Near the water line a pool cleaner has to be pulled round before it breaks the surface. A buoyant body on a swinging arm does this; design the body.

- Net lift at least 1.2 N when fully under water.
- It is fixed for good to an ASA arm, in a round cup of 20.1 mm bore, widening slightly to its mouth, and 6 mm deep. The cup's floor can close an opening in the part.
- Water pressure to 2.7 m depth; any leak ends its use.
- Knocks of 30 N from any side, at its middle.
- It must glide along walls without catching.
- Sun and chlorinated or salt water.
- 50,000 a year, at low cost.

A hollow shell gives the most lift for its plastic, and blow moulding makes it in one piece; two injected halves would add a long seam that could leak. The only opening is the neck it is blown through, and the arm's cup closes that. I choose ASA for sun and because it cements to the arm.

An ellipsoid 57 mm across and 95 long displaces 162 ml, or 1.59 N. With a 1.3 mm wall it weighs about 0.2 N, so 1.4 N of lift is left. At 2.7 m the pressure of 0.027 MPa puts about 0.6 MPa in the wall. The smooth egg shape has no edge to catch.

The neck is 20 mm across. A 30 N knock at the middle acts 46 mm from the cup's mouth: 1.38 N m on a section modulus of 335 mm³ is about 4 MPa, far below ASA's yield. A blown neck varies in size, so it needs gap-filling cement.

The part in build123d (millimetres):

```python
"""Float."""

from build123d import *

FLOAT_D = 57
FLOAT_L = 95
FLOAT_WALL = 1.3
FLOAT_NECK_D = 20
FLOAT_NECK_END = 51.8


def float_shape(less, neck_end):
    with BuildPart() as shape:
        with BuildSketch(Plane.XZ):
            Ellipse(FLOAT_D / 2 - less, FLOAT_L / 2 - less)
            Rectangle(FLOAT_NECK_D - 2 * less, neck_end, align=(Align.CENTER, Align.MAX))
            split(bisect_by=Plane.YZ)
        revolve(axis=Axis.Z)
    return shape.part


with BuildPart() as shell:
    add(float_shape(0, FLOAT_NECK_END))
    add(float_shape(FLOAT_WALL, FLOAT_NECK_END + 1), mode=Mode.SUBTRACT)

result = shell.part
```
